- Closes the centre of a lathe chuck's face and lines its through hole, so that chips and coolant stay away from the wedge drive.
- Datum: chuck face, z = 0, rear negative.
- Body: recess 84 mm across and 9.3 mm deep, then a 58 mm hole; three M5 threads on a 70 mm circle, midway between the jaws.
- Jaws at 0, 120, 240°: their shoulders come in to 34.8 mm from the axis. Inside the shoulders, flat toes slide under the cover at z = -9.5.
- The plunger's 58 mm bore moves behind; its front edge travels from z = -25 to -41 and should never uncover the lining.
- The draw nut's front comes no nearer than z = -46.75.
- 45 mm bar must pass.
- Nothing may stand out of the face.
- 3,000 a year; removed whenever the stroke is set.

Only chips, coolant and bar ends touch this piece, so C45 turned from tube and blackened is enough.

A sleeve runs back from the flange to z = -46. With the plunger fully back it still overlaps by 5 mm, and it stays 0.75 mm clear of the draw nut. It is 57 mm outside and 52 mm inside: a 2.5 mm wall, with ample room for 45 mm bar. The mouth is chamfered 1.5 mm to lead the bar in.

The flange is 9.3 mm thick and fills the recess, so it lies 0.2 mm above the sliding toes. Three milled flats, 34.4 mm from the axis, stay 0.4 mm clear of the closed jaws.

The M5 heads sink below the face. Between sleeve and plunger there is a 0.5 mm gap all round, so this is a shield and not a seal; fine chips must be cleaned out.

The model, in build123d:

```python
"""Cover."""

from math import radians, tan
from build123d import *

JAWS = (0, 120, 240)
BETWEEN_JAWS = (60, 180, 300)
THROUGH_HOLE = 52
EDGE = 1
LEAD_IN = 0.5
CLEAR = 0.4  # faces that only pass each other
STROKE, WEDGE_ANGLE = 16, 13
SLOPE = tan(radians(WEDGE_ANGLE))
JAW_STROKE = STROKE * SLOPE
JAW_END_X = 104.5
TEE_TOP_Z = -9.5
TOOTH_PITCH = 1.5
MASTER_TEETH = 44
SHOULDER_X = JAW_END_X - MASTER_TEETH * TOOTH_PITCH
COVER_D, COVER_MOUTH = 84, 1.5
COVER_FLAT_X = SHOULDER_X - JAW_STROKE - CLEAR
COVER_CIRCLE = 70
COVER_HOLE, COVER_SINK_D, COVER_SINK_DEPTH = 5.5, 9.5, 5.5
COVER_T, SLEEVE_D, COVER_L = -TEE_TOP_Z - CLEAR / 2, 57, 46
DOWN = (Align.CENTER, Align.CENTER, Align.MAX)


def on_circle(d, angles, z=0):
    return [Rot(0, 0, a) * Pos(d / 2, 0, z) for a in angles]


def turned(profile):
    """The solid of a list of (radius, z)."""
    with BuildPart() as solid:
        with BuildSketch(Plane.XZ):
            Polygon(*profile, align=None)
        revolve(axis=Axis.Z)
    return solid.part


r, bore, sleeve = (COVER_D - CLEAR / 2) / 2, THROUGH_HOLE / 2, SLEEVE_D / 2
with BuildPart() as cover:
    add(turned([(bore + COVER_MOUTH, 0), (r, 0), (r, LEAD_IN - COVER_T), (r - LEAD_IN, -COVER_T), (sleeve, -COVER_T),
                (sleeve, LEAD_IN - COVER_L), (sleeve - LEAD_IN, -COVER_L), (bore + EDGE, -COVER_L),
                (bore, EDGE - COVER_L), (bore, -COVER_MOUTH)]))
    with Locations(on_circle(2 * COVER_FLAT_X + COVER_D, JAWS)):  # flats in front of the master jaws
        Box(COVER_D, COVER_D, COVER_T, align=DOWN, mode=Mode.SUBTRACT)
    with Locations(on_circle(COVER_CIRCLE, BETWEEN_JAWS)):
        CounterBoreHole(COVER_HOLE / 2, COVER_SINK_D / 2, COVER_SINK_DEPTH, COVER_T)

result = cover.part
```
